- Holds a fan module's folded handle shut and lets it go at the press of a thumb from above.
- Datum: mounting plane on the module's rear; heights from the underside, sideways from the catch's centreline.
- Mounting: two bosses at heights 6.5 and 16, for 2.2 mm tapping screws. From 18.5 up to 43.5 a ramp behind the plane falls away at 5.3 degrees and serves as a stop.
- Handle: its inner face is 2.0 mm outside the plane. It has a window 8 mm wide from height 47.4 to 55. The handle comes down to shut and moves up to open, and must latch by itself.
- Load: 100 N upwards on the shut handle. Thumb force up to 20 N.
- Hinge lugs stand 5.75 mm to one side, between the plane and the module; the top limit is height 70.
- 20,000 a year.

One strip of spring steel can be spring, hook and button together. I stamp it from stainless 301, 0.6 mm thick, as a leaf 14 mm wide and 57 mm long.

A barb 6 mm wide is freed from the leaf and bent out by 25 degrees, pointing down. The descending handle rides over its slope, and the window's lower edge then catches on its tip. The tip bears 3.6 mm from the leaf's mid-plane, so 100 N bends the barb's root with 360 N mm, or 1,000 MPa. That needs full-hard 301 and a pull test.

The tip's far corner stands 2.4 mm into the window. Leaning back 5.3 degrees on to the ramp withdraws it by about 2.8 mm.

The top of the leaf bends away from the handle by 55 degrees into a thumb pad 9 mm wide. At that width it passes 1.25 mm beside the lugs. The barb's bend has an inside radius of four thicknesses, to avoid cracking hard strip.

CAD program (FreeCAD, mm):

```python
"""Catch. Lies flat: x is the height in the module, the barb rises towards the handle and the thumb pad leans away from it."""

import FreeCAD as App
import Part
from FreeCAD import Vector
from math import cos, radians, sin

LEAF_W = 14
LEAF_T = 0.6
LEAF_R = 2
LEAF_Z = (2.5, 59.5)
TAB_W, TAB_L, TAB_Z, TAB_R, TAB_ANGLE, TAB_GAP = 6, 8.5, 57, 4 * LEAF_T, 25, 1  # the barb
THUMB_L, THUMB_W, THUMB_R, THUMB_ANGLE = 8.5, 9, 3, 55  # faces up, between module and handle, and passes beside the hinge lugs
BOSS_Z = (6.5, 16)
LEAF_HOLE = 2.3


def bent_strip(radius, angle, length, width):
    """Strip that leaves the origin along x, bends down by the angle and runs on straight."""

    def on_bend(r, a):
        return Vector(r * sin(radians(a)), -width / 2, r * cos(radians(a)) - radius)

    outer = radius + LEAF_T
    run = Vector(cos(radians(angle)), 0, -sin(radians(angle))) * length
    top, top_mid, top_end = [on_bend(outer, a) for a in (0, angle / 2, angle)]
    bottom, bottom_mid, bottom_end = [on_bend(radius, a) for a in (0, angle / 2, angle)]
    profile = Part.Wire([
        Part.Arc(top, top_mid, top_end).toShape(),
        Part.LineSegment(top_end, top_end + run).toShape(),
        Part.LineSegment(top_end + run, bottom_end + run).toShape(),
        Part.LineSegment(bottom_end + run, bottom_end).toShape(),
        Part.Arc(bottom_end, bottom_mid, bottom).toShape(),
        Part.LineSegment(bottom, top).toShape(),
    ])
    return Part.Face(profile).extrude(Vector(0, width, 0))


reach = radians(TAB_ANGLE) * (TAB_R + LEAF_T / 2) + TAB_L + TAB_GAP
leaf = Part.makeBox(LEAF_Z[1] - LEAF_Z[0], LEAF_W, LEAF_T, Vector(LEAF_Z[0], -LEAF_W / 2, 0))
leaf = leaf.makeFillet(LEAF_R, [e for e in leaf.Edges if e.BoundBox.ZLength > LEAF_T / 2])
window_w = TAB_W + 2 * TAB_GAP
window = Part.makeBox(reach, window_w, LEAF_T, Vector(TAB_Z - reach, -window_w / 2, 0))
holes = [Part.makeCylinder(LEAF_HOLE / 2, LEAF_T, Vector(z, 0, 0)) for z in BOSS_Z]

barb = (
    bent_strip(TAB_R, TAB_ANGLE, TAB_L, TAB_W)
    .rotated(Vector(0, 0, 0), Vector(0, 1, 0), 180)
    .translated(Vector(TAB_Z, 0, LEAF_T))
)
thumb = bent_strip(THUMB_R, THUMB_ANGLE, THUMB_L, THUMB_W)
thumb_end = max(thumb.Faces, key=lambda f: f.CenterOfMass.x)
thumb = thumb.makeFillet(LEAF_R, [e for e in thumb_end.Edges if e.Length < THUMB_W / 2])
thumb = thumb.translated(Vector(LEAF_Z[1], 0, 0))

result = leaf.cut([window] + holes).multiFuse([barb, thumb]).removeSplitter()
Part.show(result)
```
